A small indoor quadcopter on two wheels needs a cover that closes its body, steadies its motors and clamps its axle, and that survives 1 m falls. From the middle of the axle (x along it, -y forward, z up), it meets the lower shell at z -2.3 and rests on a board whose top is at z -3.6, where four 1.4 screws come up to z +0.6, 18 out on the diagonals; the fixed 1.5 rod lies on saddles at z -0.71, and 3.4 spacers glued on it begin at x ±15.5 and bear on the cover when the rod shifts. Four 6 mm motors at x, y = ±23.5 end at z 1.9, with 3.5 propeller hubs above them and blades passing at z 5.8; outside each motor a 2.4 wide lug reaches 5.25 from its centre, underside at z -4.2. A charging socket, 4.25 wide and up to z -0.2, opens at y 15, the front right and rear left motors need a mark for their propellers, and 100,000 covers are made yearly.

The blades pass at z 5.8, so the crown and the collars over the motors stop at 4.3, leaving 1.5. I mould the cover in ABS, 0.9 thick. Each collar has a 4.3 hole for the 3.5 hub, and four ribs on a 6.1 circle that centre the can and cap it 0.2 above its top.

Bosses 3 across reach down to the board, with 1.1 pilots for the screws. The rod slots end at z +0.71, so the rod is squeezed by 0.08.

A loop hooks each lug by 0.35. Notches behind its legs let them bend over 3.6 mm: 1.5 × 0.96 × 0.35 / 3.6² = 4% strain. Rooted at the seam they would be 2.1 long and reach 11%, too much for ABS.

Loops, rod slots and the socket's hood are formed where the mould halves meet at a slant, so the tool needs no slides. Dots mark two collars.

The model, in CadQuery:

```python
"""Upper shell."""

import math
import cadquery as cq

MOTOR_PITCH = 47
ARM = MOTOR_PITCH / math.sqrt(2)  # from the middle to a motor
CORNERS = {"front left": 315, "front right": 225, "rear right": 135, "rear left": 45}  # bearing of each arm
ANTICLOCKWISE = ("front right", "rear left")
WALL = 0.9
DRAFT, DEEP_DRAFT = 1, 0.6
SHUT_OFF = 3  # taper of the notches behind the loops, where the halves of the mould shut on each other
INSIDE_R = 0.25
SEAM = -2.3
SCREW_AT = 18  # from the middle, along each arm
SCREW_D = 1.4
SCREW_PILOT = 1.1
PORT_W = 5  # opening for the charging socket at the rear
PIP_D, PIP_H = 0.9, 0.25  # a dot on the anticlockwise propellers and on the collars that take them
CANOPY = ((SEAM, 15, 31, 3.7, 0), (-0.6, 14, 32, 3.6, 0), (2, 10.4, 34, 1.6, 0), (3, 8.2, 19, 1.2, 12), (4.1, 5.3, 7, 2, 16), (4.3, 2.6, 2.2, 1.6, 10))
CANOPY_ROOM = ((-2.6, 14, 30.9, 2.8, 0), (-0.9, 13.1, 32.2, 2.7, 0), (0.9, 9.7, 33.2, 1.1, 0), (2.3, 8, 18.5, 0.8, 12), (3.2, 4.9, 7, 1.8, 16), (3.4, 2.5, 2.1, 1.5, 10))
CANOPY_CONTOURS = 16
VENT_D = 0.7
VENT_ROWS = ((-12, 6, 1.9), (-10.2, 6, 1.6), (-8.4, 5, 1.5), (-6.7, 3, 1.4))  # y, count, pitch
GILL_LENGTH, GILL_W, GILL_COUNT = 2.4, 0.7, 3
GILL_FIRST, GILL_STEP = (12.1, 4.8), (0.8, 1.7)
COLLAR_TOP, COLLAR_STEP = 4.3, 2.1
COLLAR_R, COLLAR_STEP_R, COLLAR_TOP_R = 4.8, 4.55, 4.35
CHEEK_W, CHEEK_OUT, CHEEK_TOP, CHEEK_R = 3.8, 5, 0.9, 1.2  # a tab on each side of a collar
COLLAR_HOLE = 4.3  # the propeller's hub runs in it
KEEPER_BORE, KEEPER_GAP, KEEPER_END = 6.1, 0.2, 0.3
BOSS_D, PILOT_END = 3, 2.3
AXLE_PAD, AXLE_PAD_W = 15.2, 3.6  # the face that a spacer bears on
HOOD_START, HOOD_END, HOOD_ROOF = 10.4, 14.8, 0
LOOP_W, LOOP_LEG, LOOP_THICK = 4.7, 0.95, 0.9
LOOP_IN, LOOP_TOP, LOOP_ROOT, LOOP_BAR, LOOP_END = 4.9, 0.1, -0.8, -4.4, -5.3
RIB = 0.7
ROD_D = 1.5
ROD_SQUEEZE = 0.08
MOTOR_TOP = 1.9
BOARD_Z, BOARD_THICK = -4.4, 0.8
BOARD_TOP = BOARD_Z + BOARD_THICK


def rotated(point, angle):
    c, s = math.cos(math.radians(angle)), math.sin(math.radians(angle))
    return cq.Vector(point.x * c - point.y * s, point.x * s + point.y * c, 0)


def polar(radius, angle):
    return rotated(cq.Vector(radius, 0, 0), angle)


def on_arms(part, radius):
    """Four copies on the diagonals, each with its x pointing outward."""
    placed = part.translate((radius, 0, 0))
    copies = [placed.rotate((0, 0, 0), (0, 0, 1), angle).val() for angle in CORNERS.values()]
    return cq.Workplane(obj=cq.Compound.makeCompound(copies))


def section(profile):
    """A sketch for the xz plane through corners (x, z) or (x, z, fillet)."""
    points = [corner[:2] for corner in profile]
    sketch = cq.Sketch().polygon([*points, points[0]])
    for x, z, radius in (corner for corner in profile if len(corner) > 2):
        sketch = sketch.vertices(cq.selectors.NearestToPointSelector((x, z, 0))).fillet(radius).reset()
    return sketch


def turned(*profile):
    """A solid of revolution about z."""
    return cq.Workplane("XZ").placeSketch(section(profile)).revolve(360, (0, 0, 0), (0, 1, 0))


def web(width, *profile):
    """A flat rib of that width about the xz plane."""
    return cq.Workplane("XZ", origin=(0, width / 2, 0)).placeSketch(section(profile)).extrude(width)


def wedge(width, top, bottom, draft, start, end):
    """A bar along x that has that width at its top and thins downward by its draft."""
    upper = width / 2
    lower = upper - (top - bottom) * math.tan(math.radians(draft))
    return (
        cq.Workplane("YZ", origin=(start, 0, 0))
        .polyline([(-lower, bottom), (lower, bottom), (upper, top), (-upper, top)])
        .close()
        .extrude(end - start)
    )


def hanging_rib(width, *profile):
    """A rib about the xz plane that has that width at its top and thins downward by its draft."""
    (left, *_, right), (bottom, *_, top) = (sorted(column) for column in zip(*profile))
    bar = wedge(width, top + 0.1, bottom - 0.1, DEEP_DRAFT, left - 0.5, right + 0.5)
    return bar.intersect(web(2 * width, *profile))


def star(waist, reach, tip, flare):
    """A contour of the body: four round arm tips joined by hollow curves."""
    side = rotated(cq.Vector(reach, 0, 0) + polar(tip, 90 - flare), 45)
    drop = (side.y - waist) * 4 / 3
    guide = side - cq.Vector(drop / math.tan(math.radians(45 - flare)), drop, 0)
    hollow = [side, guide, cq.Vector(-guide.x, guide.y, 0), cq.Vector(-side.x, side.y, 0)]
    nose = [cq.Vector(side.y, side.x, 0), polar(reach + tip, 45), side]
    edges = []
    for turn in range(0, 360, 90):
        edges.append(cq.Edge.makeThreePointArc(*[rotated(p, turn) for p in nose]))
        edges.append(cq.Edge.makeBezier([rotated(p, turn) for p in hollow]))
    return cq.Wire.assembleEdges(edges)


def canopy(rows):
    """The domed cross, lofted through contours that follow the guide rows as a Bezier curve does."""
    last, contours = len(rows) - 1, []
    for step in range(CANOPY_CONTOURS):
        t = step / (CANOPY_CONTOURS - 1)
        z, *sizes = (sum(math.comb(last, k) * t**k * (1 - t) ** (last - k) * v for k, v in enumerate(column)) for column in zip(*rows))
        contours.append(star(*sizes).moved(cq.Location(cq.Vector(0, 0, z))))
    return cq.Workplane(obj=cq.Solid.makeLoft(contours))


def collar(inset=0):
    """The stepped cup over a motor; with an inset, the room in it."""
    top, foot, step = COLLAR_TOP - inset, SEAM - inset, COLLAR_STEP - inset
    return turned((0, foot), (COLLAR_R - inset, foot), (COLLAR_STEP_R - inset, step), (COLLAR_TOP_R - inset, step + 0.15), (COLLAR_TOP_R - inset - 0.05, top, 0.3), (0, top))


def loop_back(z):
    """The point at z on the drafted inner face of a snap loop."""
    return LOOP_IN + (LOOP_BAR - z) * math.tan(math.radians(DRAFT)), z


def on_legs(part):
    """Two copies, one at each leg of a snap loop."""
    y = (LOOP_W - LOOP_LEG) / 2
    return part.translate((0, -y, 0)).union(part.translate((0, y, 0)))


def snap_loop():
    """Two legs that run down a collar's outside, and the bar between them."""
    out = LOOP_IN + LOOP_THICK
    leg = web(LOOP_LEG, (COLLAR_R - WALL, SEAM), loop_back(SEAM), loop_back(LOOP_END), (out, LOOP_END), (out, LOOP_TOP - 0.6), (out - 0.5, LOOP_TOP), (COLLAR_R - WALL, LOOP_TOP))
    return on_legs(leg).union(web(LOOP_W, loop_back(LOOP_BAR), loop_back(LOOP_END), (out, LOOP_END), (out, LOOP_BAR)))


def loop_reliefs():
    """A notch in the collar behind each leg, so that the leg bends over its whole length."""
    inside = COLLAR_R - 2 * WALL - 0.2
    notch = wedge(LOOP_LEG, LOOP_ROOT, SEAM, -SHUT_OFF, 0, 2 * LOOP_IN).intersect(
        web(2 * LOOP_LEG, (inside, SEAM), loop_back(SEAM), (*loop_back(LOOP_ROOT), INSIDE_R), (inside, LOOP_ROOT))
    )
    return on_legs(notch)


def cheeks():
    """The round-shouldered tabs on both sides of a collar."""
    half = [(CHEEK_OUT, SEAM), (CHEEK_OUT - 0.05, CHEEK_TOP - 0.6), (COLLAR_R - WALL / 2, CHEEK_TOP + 0.1)]
    tabs = web(2 * CHEEK_OUT, (CHEEK_W / 2, SEAM), (CHEEK_W / 2 - 0.05, CHEEK_TOP, CHEEK_R), (0.05 - CHEEK_W / 2, CHEEK_TOP, CHEEK_R), (-CHEEK_W / 2, SEAM))
    return tabs.intersect(web(2 * CHEEK_W, *half, *[(-x, z) for x, z in reversed(half)]).rotate((0, 0, 0), (0, 0, 1), 90))


def keepers():
    """Four ribs in a collar that centre the top of the motor's can and stop it from lifting, each with a lead-in."""
    wall, bore, hole, shoulder, roof = COLLAR_TOP_R - WALL / 2, KEEPER_BORE / 2, COLLAR_HOLE / 2 + 0.1, MOTOR_TOP + KEEPER_GAP, COLLAR_TOP - WALL / 2
    rib = hanging_rib(RIB + 0.1, (wall, KEEPER_END), (bore + 0.4, KEEPER_END), (bore + 0.02, KEEPER_END + 0.7), (bore, shoulder), (hole + 0.05, shoulder), (hole, roof), (wall, roof))
    return on_arms(rib, 0)


def pip():
    """The raised dot that tells the hands apart; it stands on z = 0 and reaches a little under it."""
    return turned((0, -PIP_H), (PIP_D / 2 + 0.05, -PIP_H), (PIP_D / 2 - 0.05, PIP_H, 0.15), (0, PIP_H))


def arch(width, foot, crown, start, end, draft=DRAFT):
    """A bar along x with upright sides and a round top."""
    side, spring = width / 2, crown - width / 2
    splay = side + (spring - foot) * math.tan(math.radians(draft))
    return (
        cq.Workplane("YZ", origin=(start, 0, 0))
        .moveTo(-side, spring)
        .lineTo(-splay, foot)
        .lineTo(splay, foot)
        .lineTo(side, spring)
        .threePointArc((0, crown), (-side, spring))
        .close()
        .extrude(end - start)
    )


def rod_slot():
    return arch(ROD_D, SEAM - 1, (ROD_D - ROD_SQUEEZE) / 2, -AXLE_PAD - 1, AXLE_PAD + 1)


def hood(inset=0):
    """The roof over the charging socket; with an inset, the room under it."""
    length = HOOD_END - HOOD_START + inset
    part = (
        cq.Workplane("XY", origin=(0, HOOD_START + length / 2, SEAM - inset))
        .rect(PORT_W + 2 * (WALL - inset), length)
        .extrude(HOOD_ROOF + WALL - SEAM, taper=DRAFT)
    )
    if not inset:
        part = part.faces(">Z").edges("|Y").fillet(0.8)
    return part


def make_upper_shell():
    roof = CANOPY_ROOM[-1][0]
    boss = turned((0, BOARD_TOP), (BOSS_D / 2 - 0.1, BOARD_TOP), (BOSS_D / 2, roof), (0, roof))
    pilot = turned((0, BOARD_TOP), (SCREW_D / 2 + 0.05, BOARD_TOP), (SCREW_PILOT / 2, BOARD_TOP + 0.3), (SCREW_PILOT / 2 - 0.05, PILOT_END), (0, PILOT_END))
    gills = [(GILL_FIRST[0] + GILL_STEP[0] * k, GILL_FIRST[1] + GILL_STEP[1] * k) for k in range(GILL_COUNT)]
    room = (
        canopy(CANOPY_ROOM)
        .union(on_arms(collar(WALL), ARM))
        .cut(on_arms(keepers(), ARM))
        .union(hood(WALL))
        .cut(on_arms(boss, SCREW_AT))
    )
    shell = (
        canopy(CANOPY)
        .union(on_arms(collar(), ARM))
        .union(on_arms(snap_loop(), ARM))
        .cut(on_arms(loop_reliefs(), ARM))
        .union(on_arms(cheeks(), ARM))
        .union(arch(AXLE_PAD_W, SEAM, AXLE_PAD_W / 2, -AXLE_PAD, AXLE_PAD))
        .union(hood())
        .cut(room)
        .cut(rod_slot())
    )
    # screw bosses, which reach down to the board
    below_seam = cq.Workplane("XY", origin=(0, 0, BOARD_TOP)).box(2 * BOSS_D, 2 * BOSS_D, SEAM - BOARD_TOP, centered=(True, True, False))
    shell = shell.union(on_arms(boss.intersect(below_seam), SCREW_AT)).cut(on_arms(pilot, SCREW_AT))
    for corner in ANTICLOCKWISE:
        place = polar(ARM - (COLLAR_HOLE / 2 + COLLAR_TOP_R) / 2, CORNERS[corner])
        shell = shell.union(pip().translate((place.x, place.y, COLLAR_TOP)))
    # holes for the hubs, the field of vents in front, and the gills beside the axle
    holes = (
        cq.Workplane("XY", origin=(0, 0, COLLAR_TOP + 1))
        .polarArray(ARM, 45, 360, 4)
        .circle(COLLAR_HOLE / 2)
        .pushPoints([((k - (count - 1) / 2) * pitch, y) for y, count, pitch in VENT_ROWS for k in range(count)])
        .circle(VENT_D / 2)
        .pushPoints([(sx * x, sy * y) for x, y in gills for sx in (1, -1) for sy in (1, -1)])
        .slot2D(GILL_LENGTH, GILL_W)
        .extrude(SEAM - COLLAR_TOP - 2)
    )
    return shell.cut(holes)


result = make_upper_shell()
```
